An outrunner motor needs the piece that joins its shaft, magnet ring and propeller, and lets its cooling air out. Take heights from the top of the upper bearing's inner ring, which is 17.1 mm across and on which your piece rests.

The shaft is 12 mm, with a 17 mm head that bears on your top face. The steel magnet ring is 103.5 mm outside; its top is at 4 mm, and its 100 mm bore is free for 7 mm below that. The fixed hub inside, 36 mm across, ends at 2 mm; round the shaft it is open, 24 mm wide, down to the bearing. The windings end at 0, out to 87 mm across. The propeller's flat foot sits on top, held by four M3 screws on a 25 mm circle, which reach 6 mm into your piece.

It turns at up to 4,000 rpm with 9 N m at peak and 190 N of lift, in spray and dust. Make 4,000 a year.

Everything here spins, so the cap is turned in 6061 for true running and low mass. Its rim drops 4 mm into the magnet ring on a 99.9 mm spigot and is bonded there. That spigot is unbroken, so the glue line is whole.

The cooling air leaves just above the ring, through twenty slots 3 mm high. Each is cut with a 12 mm cutter from inside and from outside the rim, and is about 9.6 mm wide at its waist. The posts between them carry the ring's torque to the roof.

The roof is 2.5 mm thick and thickens to a 36 mm boss, 7 mm deep, which gives the four M3 screws their full 6 mm of thread. At 12.5 mm radius, 9 N m puts 180 N across each. Below the boss a 16 mm nose reaches 3 mm down to the bearing's inner ring. It touches nothing that stands still, and the boss passes 1 mm over the hub.

CAD program (build123d, mm):

```python
"""Rotor cap. Z points up; the top of the bearing's inner ring, the brief's zero, lies at z = 76."""

import math
from build123d import *

HUB_TOP = 78
BEARING_BORE = 12
BEARING_W = 8
BEARING_Z = (46, 68)
CAN_D, CAN_BORE, CAN_Z = 103.5, 100, (47, 80)
CAP_TOP, CAP_UNDER, CAP_SPIGOT, CAP_RIM_BORE, CAP_BOSS_D = 86, 83.5, 76, 97, 36
CAP_VENTS, VENT_H, VENT_CUTTER, VENT_RADII = 20, 3, 12, (46.5, 53.7)  # each vent is cut from inside and from outside the rim
PROP_SCREW_CIRCLE = 25  # four M3
Z = Vector(0, 0, 1)
DOWN = (Align.CENTER, Align.CENTER, Align.MAX)


def sin(degrees):
    return math.sin(math.radians(degrees))


def cos(degrees):
    return math.cos(math.radians(degrees))


def ring_of(radius, count, start=0):
    return [(radius * cos(start + 360 * k / count), radius * sin(start + 360 * k / count)) for k in range(count)]


def rod(d, at, along, length):
    return Solid.make_cylinder(d / 2, length, Plane(origin=Vector(at), z_dir=Vector(along)))


def drill(d, at, along, depth):
    add(rod(d, at, along, depth), mode=Mode.SUBTRACT)


def outline(points, radius=0):
    """A sketch through points; a third number rounds that corner, radius rounds the others."""
    with BuildSketch() as sketch:
        turn = sum(a[0] * b[1] - b[0] * a[1] for a, b in zip(points, [*points[1:], points[0]]))
        Polygon(*[p[:2] for p in points[::1 if turn > 0 else -1]], align=None)
        for p in points:
            if r := p[2] if len(p) > 2 else radius:
                fillet(sketch.vertices().sort_by_distance((*p[:2], 0))[0], r)
    return sketch.sketch


def turn(points, mode=Mode.ADD):
    """Revolves (diameter, z) points about Z."""
    revolve(Plane.XZ * outline([(p[0] / 2, *p[1:]) for p in points]), Axis.Z, mode=mode)


BEARING_TOP = BEARING_Z[1] + BEARING_W
CAP_SPIGOT_D = CAN_BORE - 0.1  # an unbroken rim, bonded into the magnet ring
CAP_OUTSIDE = [(CAP_SPIGOT_D - 1, CAP_SPIGOT), (CAP_SPIGOT_D, CAP_SPIGOT + 0.5), (CAP_SPIGOT_D, CAN_Z[1]), (CAN_D, CAN_Z[1]), (CAN_D, CAP_TOP - 1.5), (CAN_D - 3, CAP_TOP)]
CAP_BORE, CAP_BOSS_Z = BEARING_BORE - 0.02, HUB_TOP + 1
PROP_SCREWS = ring_of(PROP_SCREW_CIRCLE / 2, 4, 45)

with BuildPart() as cap:
    turn([(CAP_BORE, BEARING_TOP), *CAP_OUTSIDE, (CAP_BORE + 0.8, CAP_TOP), (CAP_BORE, CAP_TOP - 0.4)])
    turn([(16, 70), (CAP_RIM_BORE, 70), (CAP_RIM_BORE, CAP_UNDER), (CAP_BOSS_D, CAP_UNDER), (CAP_BOSS_D, CAP_BOSS_Z), (16, CAP_BOSS_Z)], Mode.SUBTRACT)
    with Locations((0, 0, CAP_UNDER)):
        for radius in VENT_RADII:
            with PolarLocations(radius, CAP_VENTS):
                Cylinder(VENT_CUTTER / 2, VENT_H, align=DOWN, mode=Mode.SUBTRACT)
    for x, y in PROP_SCREWS:
        drill(3, (x, y, CAP_TOP), -Z, 10)

result = cap.part
```
